The holder of a soldering iron slides up 4 mm against a spring when the tip meets the work. Under the holder sits the part to be designed. Datum: the iron's axis on the holder's underside; y back.

- Holder: 33 mm wide, from y = -14 to 15, with M3 threads at (±12, -8.5). The 14 mm iron handle passes through.
- Spring, 6 mm across, at (0, 29.4): it pushes down on this part with 3 to 5 N. A 4 mm guide pin runs through spring and part; its head, below, stops the downward travel.
- A fixed carrier, y = 23 to 34, stands 4 mm above and stops the upward travel, with up to 300 N.
- A 4 mm rod for the wire needle stands at (-37, 9), parallel to the iron, and is set in height by hand with an M3 thumb screw from the front.

Spring, both end stops and needle rod all meet at one level, so a single 8 mm plate serves them. It's milled from 6061-T6, with the thumb screw's thread cut in a jig, and anodised.

A 16 mm wide tongue reaches back to y = 35. It carries the spring on top, takes the pin in a 4.3 mm hole, and meets the carrier at full travel. With 300 N there, bending is about 25 MPa at the tongue's root and again at the screw row: 300 x 38 / 450 mm³. The M3 screws share about 2.4 kN.

An arm to the left holds the rod in a 4.1 mm bore, 8 mm long, with the thumb screw square to it. The handle's hole is 14.5 mm, since the holder guides the iron and the plate must not. At the right the plate runs on to x = 29.

The model, in OpenSCAD:

```openscad
// Foot plate. Origin at the iron's tip, 98 below the holder's underside; z runs up along the iron.

$fn = 96;
eps = 0.01;

CLEAR_M3 = 3.4;
LEAD_IN = 0.5;
PLATE_T = 6.35;
ARC_Y = 17;
CARRIER_Y = ARC_Y + PLATE_T;
CARRIER_T = 11;
DATUM_DEEP = 1;
HOLDER_LOW = 98;
HANDLE_D = 14;
FOOT_T = 8;
FOOT_SCREWS = [for (s = [-1, 1]) [s * 12, -8.5]];
ROD_AT = [-37, 9];
ROD_D = 4;
CORNER_R = 3.5;

GUIDE_Y = CARRIER_Y + (CARRIER_T + DATUM_DEEP) / 2;
FOOT_LOW = HOLDER_LOW - FOOT_T;

module drill(d, depth) {
    translate([0, 0, -eps])
        cylinder(d = d, h = depth + 2 * eps);
}

// A fitting bore with its lead-in.
module seat(d, depth) {
    drill(d, depth);
    translate([0, 0, -eps])
        cylinder(r1 = d / 2 + LEAD_IN + eps, r2 = d / 2, h = LEAD_IN + eps);
}

// Rounds the inner corners, then the outer ones.
module round_corners(r) {
    offset(r = r) offset(delta = -r)
        offset(r = -r) offset(delta = r)
            children();
}

module outline() {
    round_corners(CORNER_R)
        polygon([
            [-20, -16], [29, -16], [29, 14], [8, 14], [8, 35],
            [-8, 35], [-8, 14], [ROD_AT[0] - 6, 14], [ROD_AT[0] - 6, 1], [-20, 1]
        ]);
}

module foot() {
    difference() {
        linear_extrude(height = FOOT_T) outline();

        drill(HANDLE_D + 0.5, FOOT_T);
        for (p = FOOT_SCREWS)
            translate(p) drill(CLEAR_M3, FOOT_T);
        translate([0, GUIDE_Y, 0]) drill(4.3, FOOT_T);
        translate(ROD_AT) seat(ROD_D + 0.1, FOOT_T);

        // Cross hole from the front edge into the rod's bore.
        translate([ROD_AT[0], 1, FOOT_T / 2])
            rotate([-90, 0, 0])
                drill(3, ROD_AT[1] - 1);
    }
}

translate([0, 0, FOOT_LOW]) foot();
```
